- Closes one side of a floor-standing electrical cabinet, 500 deep and 560 high, that holds a fibre laser source.
- Datum: middle of the cabinet's side.
- Frame behind it: corner posts leave an opening 428 wide, and the top and bottom rims leave 512 in height. The posts have 2.7 mm pilot holes at ±221 mm across, at heights −220, 0 and 220.
- Cables up to 9 mm thick and the laser's fibre, 7 mm thick, leave through this side for the machine, centred 118 mm to the front and 222 below the middle. The fibre ends in a fixed cylinder 30 mm in diameter, which must pass. The edge must not cut cables.
- Removed for service with a screwdriver. No load but handling.
- Workshop dust; it must take an M5 earth stud on its inner face, 190 mm to the front and 200 below the middle. 150 a year.

Nothing loads this panel, so it can be thin and flat. I use 0.8 mm DC01, laser-cut: steel takes a welded earth stud, and a cut blank needs no tooling at this volume. It is powder-coated after the stud is on, with the stud masked, since powder on its thread would insulate the earth.

At 456 × 528 it overlaps the posts by 14 mm each side and the rims by 8 mm. The posts and rims back its edges, so I leave out folds.

Six 4.8 mm holes match the pilots and pass 3.5 mm tapping screws. A welded frame can be 1 mm out over the 442 mm between the pilots. With a coating of about 0.07 mm a side, 3.9 mm holes would leave only 0.26 mm of play; 4.8 mm leaves 1.16 mm, and the screws' heads still cover the holes.

The cable way is an oval of 80 × 44. A split rubber grommet covers the cut edge and leaves about 39 mm clear in height, so the 30 mm cylinder passes without being taken off the fibre. The width leaves room for the other cables side by side.

With a closed oval, the unscrewed panel would stay threaded on the cables and the fibre, and couldn't be taken away. So a slot 12 mm wide runs from the oval down through the 20 mm to the bottom edge; with the split grommet off, the cables and the fibre leave through it one by one. No rubber covers the slot's edges, so they are deburred, and the grommet goes back with its split at the top, so that no cable can slip down onto them. Above the rim the slot leaves up to 12 × 12 mm more open to dust, which is little beside the grommet's own mouth.

The model, in OpenSCAD:

```openscad
// Left panel. Its outer face is x = 0, 0.8 outside the cabinet's side; +x points into the cabinet, -y to the front, and z is up.

$fn = 96;
eps = 0.01;

function pm(size) = [-size, size];
function grid(us, vs) = [for (u = us, v = vs) [u, v]];
function row(count, pitch) = [for (k = [0 : count - 1]) (k - (count - 1) / 2) * pitch];

CAB_D = 500;
CAB_H = 560;
SIDE_PANEL_T = 0.8;
PANEL_H = 528;
PANEL_HOLE = 4.8; // wide, for the welded frame's error
PANEL_SCREW_Z = row(3, 220);
SIDE_SCREW_IN = 29;
SIDE_WAY = [-118, 58]; // the cylinder on the fibre's end passes; 58 is the height above the cabinet's underside
SIDE_WAY_SIZE = [80, 44];
SIDE_SLOT_W = 12; // from the way to the bottom edge, so that the panel comes off the cables and the fibre

SIDE_PANEL_SCREWS = grid(pm(CAB_D / 2 - SIDE_SCREW_IN), PANEL_SCREW_Z);

module discs(points, d) {
    for (p = points) translate(p) circle(d = d);
}

module rounded_rectangle(size, r) {
    offset(r = r) square([size.x - 2 * r, size.y - 2 * r], center = true);
}

module slot_overall(size) {
    hull()
        for (x = pm((size.x - size.y) / 2))
            translate([x, 0]) circle(d = size.y);
}

module side_way() {
    bottom = SIDE_WAY.y - CAB_H / 2 + PANEL_H / 2; // from the way's middle to the bottom edge
    translate([SIDE_WAY.x, SIDE_WAY.y - CAB_H / 2]) {
        slot_overall(SIDE_WAY_SIZE);
        translate([-SIDE_SLOT_W / 2, -bottom - eps]) square([SIDE_SLOT_W, bottom + eps]);
    }
}

rotate([90, 0, 90])
    linear_extrude(SIDE_PANEL_T)
        difference() {
            rounded_rectangle([CAB_D - 44, PANEL_H], 3);
            discs(SIDE_PANEL_SCREWS, PANEL_HOLE);
            side_way();
        }
```
